- Flexible stem between a cat toy's dome and its feather tail. Cats bat it flat, and it must stand up again.
- Datum: the seat in the dome's soft socket, z up along the axis, mm.
- Foot: the socket has a helical groove, right-handed, pitch 2, root Ø5.3, from z 0 to 4, then a clear bore of Ø5.5 up to its mouth at about z 6. The owner screws the tail in and out by hand, and it must not work loose.
- Top: a soft PVC tube, 4 bore and 5.5 outside, is stretched over the stem from z 22 to z 28.5 and must grip there. It carries about 1 g of ring and feather.
- Movement: up to 90° in any direction, many times a day.
- Saliva and damp; no sharp coating to chew off.
- 100,000 a year, plus spares.

A stem that folds flat and returns is a coil spring, and saliva rules out plain spring steel. It is wound from 0.45 mm stainless 301 wire on a wire former, which can change pitch within one part.

The lower 13 turns have the socket's pitch of 2 mm, so the spring is its own screw. At 5.4 mm outside, it is 0.1 mm larger than the groove's root, and the soft socket squeezes it enough to stay. The top four turns close up to 0.5 mm pitch and give the tube a nearly solid seat.

About eight turns are free between socket and tube. Folding them by 90° takes some 4.3 N mm, which puts 4.3 / (π × 0.45³ / 32) = 480 MPa into the wire, well within hard 301.

A straight pull is the weak side. About 6 N gives 830 MPa of shear and stretches the coils for good. Thicker wire would resist that, but would make the tail stiffer.

The model, in FreeCAD:

```python
"""Tail spring. Open coils, whose foot is the tail's screw, and close ones at the top."""

import FreeCAD as App
import Part
from FreeCAD import Vector

COIL_D, TAIL_WIRE, TAIL_PITCH = 5.4, 0.45, 2
TAIL_COILS = ((13, TAIL_PITCH), (4, 0.5))  # turns and pitch, from the foot up
SEW_TOLERANCE = 1e-3

r, z = (COIL_D - TAIL_WIRE) / 2, TAIL_WIRE / 2
wire = Part.Wire(Part.makeCircle(TAIL_WIRE / 2, Vector(r, 0, 0), Vector(0, 1, 0)))
faces = []
for turns, pitch in TAIL_COILS:
    path = Part.Wire(Part.makeHelix(pitch, pitch, r))
    turn = path.makePipeShell([wire], False, True).Faces[0]
    faces += [turn.translated(Vector(0, 0, z + k * pitch)).copy() for k in range(turns)]
    z += turns * pitch
ends = [Part.Face(wire).translated(Vector(0, 0, end)).copy() for end in (TAIL_WIRE / 2, z)]

# The shell is sewn to the tolerance of its faces
for face in faces + ends:
    face.fixTolerance(SEW_TOLERANCE)
spring = Part.makeSolid(Part.Shell(faces + ends))

result = spring
Part.show(result)
```
